Background: a sliding table ends its outward stroke when a block on its side runs into a shock absorber. Design that block. The datum is the centre of the seat in the table's side.

- Seat: 20.1 mm long in the sliding direction, 0.5 mm deep, with two M4 threads 4 mm either side of centre, 5.6 mm deep.
- Absorber axis: parallel to the travel, 8.5 mm out from the seat and 1 mm below centre. The plunger is 2.8 mm across; the nose around it, which lands last, is 6.8 mm.
- The table top lies 5.5 mm above centre, and tooling may cover it.
- Force: 192 N along the travel at every stroke, for the life of the machine.
- Indoors, slightly greasy; 3,000 a year.

A small plunger hits the same spot at every stroke, so the block is steel C45, which dents less than aluminium. It is milled from bright flat bar in two set-ups and nickel plated.

It measures 13.5 x 20 x 9 mm. The reach of 13.5 mm covers the absorber's nose, whose outer edge is at 11.9 mm. The 9 mm height covers the nose at the bottom and stays 1 mm below the table top.

Two M4 x 12 screws sit in counterbores 6 mm deep, so nothing projects. This leaves 2.25 mm of steel between the front counterbore and the struck face.

The 0.3 mm edge chamfers leave only 0.2 mm of contact with the seat's end wall. The screws therefore carry the blow by friction: 2 × 2.6 kN × 0.15 = 0.8 kN against 192 N. The seat wall is a reserve and sets the position.

The part in OpenSCAD (millimetres):

```openscad
// Strike block. Its origin is the middle of the face that lies in the table's seat.

$fn = 96;

SIDES = [-1, 1];
EDGE = 0.3;  // broken edges and lead-ins
M4_CLEARANCE = 4.5;
M4_COUNTERBORE = 7.5;
STRIKE_LEN = 20;
STRIKE_H = 9;
STRIKE_REACH = 13.5;
STRIKE_SCREW_PITCH = 8;
STRIKE_SCREW_SINK = 6;
eps = 0.01;

// The room of a screw hole with its counterbore, below z = 0.
module counterbored(hole, length, seat, sink) {
    translate([0, 0, -length - eps])
        cylinder(d = hole, h = length + 2 * eps);
    translate([0, 0, -sink])
        cylinder(d = seat, h = sink + eps);
}

// A block from x = 0, with the edges of both its x faces broken.
module blank() {
    hull() {
        translate([0, -STRIKE_LEN / 2 + EDGE, -STRIKE_H / 2 + EDGE])
            cube([STRIKE_REACH, STRIKE_LEN - 2 * EDGE, STRIKE_H - 2 * EDGE]);
        translate([EDGE, -STRIKE_LEN / 2, -STRIKE_H / 2])
            cube([STRIKE_REACH - 2 * EDGE, STRIKE_LEN, STRIKE_H]);
    }
}

difference() {
    blank();
    for (s = SIDES)
        translate([STRIKE_REACH, s * STRIKE_SCREW_PITCH / 2, 0])
            rotate([90, 0, 90])
                counterbored(M4_CLEARANCE, STRIKE_REACH, M4_COUNTERBORE, STRIKE_SCREW_SINK);
}
```
